Background: a 9 mm thick fixture plate sits on a larger grid plate and is lifted off between jobs. This part clamps one end of it down. Ten a year are needed, two per fixture.

Requirements:
- Press on the fixture plate's top within 12 mm of its end. A bracket stands beyond that.
- Fit between two bracket cheeks there, with 26 mm of width available.
- Be pulled down by an M6 screw with a 25.4 mm washer. The screw's tapped hole in the grid plate is 22.7 mm outside the plate's end at one side of the fixture and 28.1 mm at the other. The same part must suit both.
- Take 3 kN from that screw.
- Bear at its outer end on the grid plate's flat top, which runs on for 90 mm, and be adjustable there so that it lies level. From the screw's hole outward, 6 mm holes, reamed and tapped by turns, follow every 25.4 mm on the strap's centre line; the bearing point must miss them.
- Release the plate without the screw being taken out.

Two screw positions and a quick release both call for a slot. It is 7 mm wide, with end centres 16.5 and 43 mm from the nose. With the nose 10.9 mm onto the plate, the screw sits at 33.6 or 39 mm, and the strap can slide back at least 17 mm to free the plate.

At 3 kN the nose takes about 1.7 kN with the screw at 33.6 mm. Beside the slot, 18.4 x 11 mm of section then sees about 130 MPa. The strap is milled from 7075-T6, whose hardness suits a nose and a thread that are worked at every change.

The body is 11 mm thick and steps up 3.5 mm under the 12 mm nose, so it hangs beside the plate's end and stays low. An M6 thread 70.5 mm from the nose takes a heel screw that stands on the grid plate and sets the strap level. With the clamping screw at 39 mm, the nearest hole's centre is at 64.4 mm, 6.1 mm from the heel screw's, so the two clear by only 0.1 mm. If the strap is slid in until its step meets the plate's end, that shrinks to 5 mm and the heel screw overlaps the hole. As drawn, the strap therefore doesn't surely miss the holes: the heel thread must move out to 72 mm from the nose, which leaves 6.5 mm even then. The width is 25.4 mm.

The part in FreeCAD (millimetres):

```python
"""Strap."""

import FreeCAD as App
import Part
from FreeCAD import Vector

INCH = 25.4
EDGE_BREAK = 0.3
M6 = (6, 1, 5)
MOUTH = 0.4  # a tapped mouth is countersunk this much beyond the thread, a side
STRAP_L, STRAP_W, STRAP_T = 80, INCH, 11
STRAP_NOSE_L = 12
STRAP_STEP = 3.5
SLOT_FROM, SLOT_TO, SLOT_W = 16.5, 43, 7
HEEL_AT = 70.5
STRAP_TOP = STRAP_T - STRAP_STEP

profile = [(0, 0), (STRAP_NOSE_L, 0), (STRAP_NOSE_L, -STRAP_STEP), (STRAP_L, -STRAP_STEP), (STRAP_L, STRAP_TOP), (0, STRAP_TOP), (0, 0)]
outline = Part.makePolygon([Vector(x, -STRAP_W / 2, z) for x, z in profile])
strap = Part.Face(outline).extrude(Vector(0, STRAP_W, 0))
top_edges = [e for e in strap.Edges if abs(e.CenterOfMass.z - STRAP_TOP) < 1e-4]
strap = strap.makeChamfer(EDGE_BREAK, top_edges)

r = SLOT_W / 2
a = Vector(SLOT_FROM, -r, STRAP_TOP)
b = Vector(SLOT_TO, -r, STRAP_TOP)
c = Vector(SLOT_TO, r, STRAP_TOP)
d = Vector(SLOT_FROM, r, STRAP_TOP)
slot = Part.Wire([
    Part.LineSegment(a, b).toShape(),
    Part.Arc(b, Vector(SLOT_TO + r, 0, STRAP_TOP), c).toShape(),
    Part.LineSegment(c, d).toShape(),
    Part.Arc(d, Vector(SLOT_FROM - r, 0, STRAP_TOP), a).toShape(),
])
strap = strap.cut(Part.Face(slot).extrude(Vector(0, 0, -STRAP_T)))

sink_r = M6[0] / 2 + MOUTH
hole = Part.makeCylinder(M6[0] / 2, STRAP_T, Vector(HEEL_AT, 0, STRAP_TOP - STRAP_T))
sink = Part.makeCone(0, sink_r, sink_r, Vector(HEEL_AT, 0, STRAP_TOP - sink_r))  # 90 degrees
strap = strap.cut(hole).cut(sink)

result = strap
Part.show(result)
```
